We need a seal between a spraying drone's nose camera and its canopy, to keep out hose water (IP65) and pesticide mist. Measure from the lens axis.

The canopy opening is 97 mm wide with its top edge 25.5 above the axis, top corners of radius 20, and open at the bottom. There the hub's floor plate closes it, 24.5 below the axis. The camera body is a round-ended bar, 91 wide and 28 high, centred on the axis. A hump 46 wide crosses it from 16 below to 22.5 above, its top corners bevelled by 6.

The canopy wall is 1.45 thick and leans back 4 degrees, so it shifts 3.5 mm between floor and top edge. The camera body offers 26 mm of depth. The canopy comes off for service and must go back without glue. 200 a year.

The gap varies from 3 mm over the hump and at the sides to 11.5 beside its top, and is wider still in the bottom corners. A soft frame that is squeezed everywhere suits it better than a lip. I cut it from 10 mm closed-cell EPDM foam sheet, which soaks up neither water nor pesticide, by laser; 200 a year needs no die.

The inner outline is 1 mm smaller than the camera all round, so the frame stretches on and stays there when the canopy is lifted. Over the hump and at the sides, the outer outline is 0.3 larger than the opening. Where the gap is 3 mm, 4.3 mm of foam fills it, a squeeze of 30%. Under the hump, 12 mm goes into 8.5, nearly the same. Beside its top, the same 0.3 would put only 12.8 into 11.5, about 10%. That is too little: against hose water, closed-cell foam wants about 25%. So beside the hump the frame stands 2.8 outside the opening, which puts 15.3 mm of foam into 11.5, a squeeze of 25%, and it dips back to 0.3 along the hump's bevels. In the bottom corners, below the bar, 0.3 would be no better, as the canopy's edges would press only that far into the foam. There 17 mm lie between the end of the bar's flat underside and the canopy's edge, so the frame stands 5.7 outside: 22.7 mm goes into 17, again 25%. The foam under the bar, pinched from 14 mm to 10.5, backs it. The frame slopes out to the corners from the bar's ends, so that the canopy's edges push the foam inward as they come down. On that slope the squeeze reaches about 40%, which the foam still bears. The frame is closed along the bottom, so it also seals on the floor plate.

The leaning wall takes up about 5 mm of depth, counting its thickness. A 10 mm frame covers that with some foam left in front and behind.

CAD program (CadQuery, mm):

```python
"""Camera seal. A foam frame round the camera, which fills the canopy's notch."""

import cadquery as cq

NOTCH_W, NOTCH_TOP, NOTCH_R = 97, 25.5, 20
CAMERA_W = 91
CAMERA_Z0 = -16
CAMERA_Z1 = 22.5
CAMERA_BARREL, CAMERA_HUMP, CAMERA_BEVEL = 28, 46, 6
SEAL_T = 10
FRAME_STRETCH, FRAME_OVER, FRAME_DROP = 1, 0.3, 27  # inner outline smaller than the camera, outer larger than the opening, bottom edge below the lens axis
SHOULDER_OVER, CORNER_OVER, CORNER_Z = 2.8, 5.7, -4  # outer larger than the opening beside the hump and in the bottom corners, height where it starts to slope out to these corners


def camera_outline(inset=0):
    """A round barrel for each lamp, and a bevelled hump between them."""
    barrels = cq.Workplane("XY").slot2D(CAMERA_W - 2 * inset, CAMERA_BARREL - 2 * inset).extrude(SEAL_T)
    return (
        cq.Workplane("XY")
        .moveTo(0, (CAMERA_Z0 + CAMERA_Z1) / 2)
        .rect(CAMERA_HUMP - 2 * inset, CAMERA_Z1 - CAMERA_Z0 - 2 * inset)
        .extrude(SEAL_T)
        .edges("|Z and >Y")
        .chamfer(CAMERA_BEVEL)
        .union(barrels)
    )


side, corner = NOTCH_W / 2 + FRAME_OVER, NOTCH_W / 2 + CORNER_OVER
dip, shoulder = NOTCH_TOP + FRAME_OVER, NOTCH_TOP + SHOULDER_OVER
hump, flat = CAMERA_HUMP / 2, CAMERA_HUMP / 2 - CAMERA_BEVEL

frame = (
    cq.Workplane("XY")
    .moveTo(0, (shoulder - FRAME_DROP) / 2)
    .rect(2 * side, FRAME_DROP + shoulder)
    .extrude(SEAL_T)
    .edges("|Z and >Y")
    .fillet(NOTCH_R + FRAME_OVER)
)

# The dip over the hump, and the bottom corners that the canopy's edges push inward
hump_dip = (
    cq.Workplane("XY")
    .polyline([(hump, shoulder), (-hump, shoulder), (-flat, dip), (flat, dip)])
    .close()
    .extrude(SEAL_T)
)
corners = (
    cq.Workplane("XY")
    .polyline([
        (side, CORNER_Z), (-side, CORNER_Z),
        (-corner, -CAMERA_BARREL / 2), (-corner, -FRAME_DROP),
        (corner, -FRAME_DROP), (corner, -CAMERA_BARREL / 2),
    ])
    .close()
    .extrude(SEAL_T)
)

result = frame.cut(hump_dip).union(corners).cut(camera_outline(FRAME_STRETCH))
```
